Inside a lunar dust analyser, grains fly through a tunnel of electrodes. This part is the tunnel's side: it backs an insulating sheet and joins the floor to the lid. The datum is the tunnel's centre, on the insulator's inner face.

- The insulator is 132 long, 77.8 high and 3 mm thick, and is bonded on.
- Floor and lid are 78 mm apart. Each has clearance holes for M3 screws at ±58 along, 6 outward.
- The instrument's case starts at 10 outward.
- Electrode tabs reach 6 outward: grids at ±20, ±53, ±58 and ±63 along, 40 high; plates at 0 and ±30 high, 22 long. Wires at ±31 and ±43, up to ±30 high, also reach 6 outward and are fed in from outside.
- The grids at ±58 and the middle plate are live at 125 V and need 2 mm to metal. Other grids and plates are earthed to this part by soldered straps.
- The lid puts 17 N on it at launch.
- 4 a year.

Between insulator and case there are 7 mm. I use a 6 mm plate, 132 × 78, which puts its middle at 6 mm outward, exactly on the screw line.

Most of it is windows, because every electrode stands out into it. A middle one, 44 × 68 mm, takes the plates and inner grids. One of 20 × 68 on each side takes the wires, and one of 14 × 48 at each end takes three grids. The live grid's tab stays 4 mm or more from the metal. The end windows are shorter so that 15 mm of solid metal remains above and below them, where the M3 threads go 7.5 mm deep. The ribs between windows are 5 and 3 mm wide and the strips at the ends 2, enough for 17 N and for bonding the insulator.

6061 is milled from the inner face with all windows in one set-up, and the edges are tapped in a jig. Bare aluminium does not take ordinary solder, so the wall is nickel plated for the earth straps.

CAD program (CadQuery, mm):

```python
"""Sensor wall. X along the tunnel, Z outward from the inner face of its insulator"""

import cadquery as cq

SIDES = (-1, 1)
PITCH = {2: 0.4, 2.5: 0.45, 3: 0.5, 4: 0.7, 5: 0.8, 6: 1, 8: 1.25, 12: 1}
MOUTH_X = -52
MOUTH_W = 80
MOUTH_H = 78
SENSOR_Z = -80
SENSOR_L = 132
SENSOR_T = 9
LINER_T = 3
SENSOR_SCREWS = [(MOUTH_X + s * (MOUTH_W / 2 + 6), SENSOR_Z + dz) for s in SIDES for dz in (-58, 58)]
GRID_TAB = 40


def centred(w, h, r, x=0):
    """A rounded block through the wall's thickness."""
    return cq.Workplane("XY").center(x, 0).rect(w, h).extrude(SENSOR_T).edges("|Z").fillet(r)


def drilled(side, places, d, depth):
    return (
        cq.Workplane("XZ", origin=(0, side * MOUTH_H / 2, 0))
        .pushPoints(places)
        .circle(d / 2)
        .extrude(side * depth)
    )


def tapped(side, places, d, depth):
    """A blind thread, drilled three pitches deeper."""
    return drilled(side, places, d, depth).union(drilled(side, places, d - PITCH[d], depth + 3 * PITCH[d]))


wall = cq.Workplane("XY").workplane(offset=LINER_T).rect(SENSOR_L, MOUTH_H).extrude(SENSOR_T - LINER_T)
screws = [(z - SENSOR_Z, x - MOUTH_X - MOUTH_W / 2) for x, z in SENSOR_SCREWS[2:]]
for s in SIDES:
    wall = wall.cut(centred(20, 68, 3.2, s * 37))  # the leads reach the wires here
    wall = wall.cut(centred(14, GRID_TAB + 8, 3.2, s * 57))
    wall = wall.cut(tapped(s, screws, 3, 7.5))
wall = wall.cut(centred(44, 68, 3.2))

result = wall
```
